A toy starts when a coin bridges two metal plates on its wooden tray. This is the plate; two identical ones lie end to end.

- Tray: flat plywood, 15 mm wide where it is narrowest, 37.75 mm long from its middle to the arm on each side. Measured from the middle, it has 1.8 mm holes at 13.5 and 23.5 mm for 2.3 mm screws with 5 mm heads.
- Coin lip: a plywood board screwed on top of the tray, along its front. Its rear edge is 5.2 mm in front of the line of those holes.
- Coins: 18 to 27 mm across, laid over the middle. The two plates must never touch each other, yet the smallest coin must reach both.
- A 1.2 mm wire arrives from the arm. Its stripped end is twisted on by a child, without solder.
- Current: 0.35 A running, 1 A at stall, 3 V.
- Handled by children; indoor air; must stay bright enough to conduct.
- 40,000 a year.

At 40,000 a year, a flat plate with many holes belongs in a press tool: pierced and blanked from 0.3 mm DC01 strip, tumbled to take off the burr for children's fingers, then nickel-plated so the surface keeps conducting. Steel is good enough: 35 mm of a 10 x 0.3 mm section is about 1.5 milliohm, or 1.5 mV at 1 A.

The plate is 35 mm long and centred on its two screws. It starts 1 mm from the tray's middle, which leaves 2 mm between the pair, and ends 1.75 mm short of the arm. Its 10 mm width clears the coin lip by 0.2 mm. An 18 mm coin over the middle covers 8 mm of each.

The screw holes are 2.4 mm, 10 mm apart. A 2.1 mm hole near each end takes the twisted wire. The plate is symmetrical, so it cannot be fitted the wrong way round. The ends taper to a 2.5 mm radius. Five more 2.1 mm holes complete the pattern.

The part in FreeCAD (millimetres):

```python
"""Contact plate. The origin is midway between its two screws, 18.5 mm from the tray's middle."""

import math
import FreeCAD as App
import Part
from FreeCAD import Vector

CLEAR_D = 2.4
CONTACT_L = 35
CONTACT_W = 10
CONTACT_T = 0.3
CONTACT_TIP_R = 2.5
CONTACT_PITCH, CONTACT_HOLE_D = 5, 2.1


def holes(places, d):
    return [Part.makeCylinder(d / 2, CONTACT_T + 2, Vector(x, y, -1)) for x, y in places]


CONTACT_SCREW_HOLES = [(-CONTACT_PITCH, 0), (CONTACT_PITCH, 0)]
CONTACT_WIRE_HOLES = [(-3 * CONTACT_PITCH, 0), (3 * CONTACT_PITCH, 0)]
CONTACT_SPARE_HOLES = [(0, 0), *[(k * CONTACT_PITCH, side * CONTACT_PITCH / 2) for k in (-2, 2) for side in (-1, 1)]]


def contact_corners():
    """A long hexagon, whose two points are rounded off to the plate's length."""
    shoulder, half = 2 * CONTACT_PITCH, CONTACT_W / 2
    run = CONTACT_L / 2 - CONTACT_TIP_R - shoulder
    point = shoulder + half / math.tan(math.atan2(half, run) - math.asin(CONTACT_TIP_R / math.hypot(run, half)))
    return [(-point, 0), (-shoulder, -half), (shoulder, -half), (point, 0), (shoulder, half), (-shoulder, half)]


corners = [Vector(x, y, 0) for x, y in contact_corners()]
outline = Part.Face(Part.makePolygon(corners + corners[:1]))
plate = outline.extrude(Vector(0, 0, CONTACT_T))
upright = [e for e in plate.Edges if e.BoundBox.ZLength > CONTACT_T / 2]
plate = plate.makeFillet(CONTACT_TIP_R, upright)
plate = plate.cut(holes(CONTACT_SCREW_HOLES, CLEAR_D)
                  + holes(CONTACT_WIRE_HOLES + CONTACT_SPARE_HOLES, CONTACT_HOLE_D))

result = plate
Part.show(result)
```
